A lift cylinder is drawn into a cradle by a U-bolt, and the cradle's flat back is clamped against a cross-plate. Weld error leaves a gap of 0 to 3 mm there, which the fitter has to fill so that the cylinder stands in line with the crosshead above it. The cradle's back is 92 mm wide and 20 mm high. The two 8 mm legs of the U-bolt pass through it at mid-height, 35.5 mm to each side of its middle. There is 55 mm of free height above the cradle. The filler must go in and come out with the nuts only slackened, and must not drop out before they are tightened. It carries nothing but the clamping force. 200 a year, dry indoor use.

A gap that differs from truck to truck calls for thin pieces that can be stacked. Each is laser-cut from 1 mm DC01 sheet, so none to three of them cover the range in 1 mm steps.

The outline is that of the cradle's back, 92 × 20 mm, so the clamping force spreads over the whole face. Two 9 mm slots, 35.5 mm from the middle, open at the lower edge and end round at mid-height. The shim is pushed down over the slackened bolts and hangs on them until the nuts are tight. Beside each slot 6 mm of sheet is left, and above it 5.5 mm, which keeps the piece stiff enough to handle. The corners are rounded to 3 mm for the fitter's fingers.

The model, in FreeCAD:

```python
"""Cradle shim. Sets the barrel in line with the crosshead.

Drawn about the middle of its face, with +y pointing down as fitted: the slots open toward +y.
"""

import FreeCAD as App
import Part
from FreeCAD import Vector

BARREL_D = 63
U_BOLT_D = 8
CRADLE_T = 20
CRADLE_HALF = 46
LINER_T = 1  # slotted shims, chosen at assembly, from 0 to 3
CLEAR = {3: 3.4, 4: 4.5, 5: 5.5, 6: 6.6, 8: 9, 10: 11, 12: 13.5, 16: 17}


def about(half):
    return -half, half


def slot_cutter(x, width, length):
    """A slot with its round end about (x, 0), running toward +y."""
    r = width / 2
    end = Part.Arc(Vector(x - r, 0, 0), Vector(x, -r, 0), Vector(x + r, 0, 0)).toShape()
    sides = Part.makePolygon([
        Vector(x + r, 0, 0),
        Vector(x + r, length, 0),
        Vector(x - r, length, 0),
        Vector(x - r, 0, 0),
    ])
    return Part.Face(Part.Wire([end] + sides.Edges)).extrude(Vector(0, 0, LINER_T))


U_BOLT_Y = (BARREL_D + U_BOLT_D) / 2
size = (2 * CRADLE_HALF, CRADLE_T)
places = about(U_BOLT_Y)
slot = CLEAR[U_BOLT_D]

shim = Part.makeBox(*size, LINER_T, Vector(-size[0] / 2, -size[1] / 2, 0))
corners = [e for e in shim.Edges if e.BoundBox.ZLength > LINER_T / 2]
shim = shim.makeFillet(3, corners)
for x in places:
    shim = shim.cut(slot_cutter(x, slot, size[1]))

result = shim
Part.show(result)
```
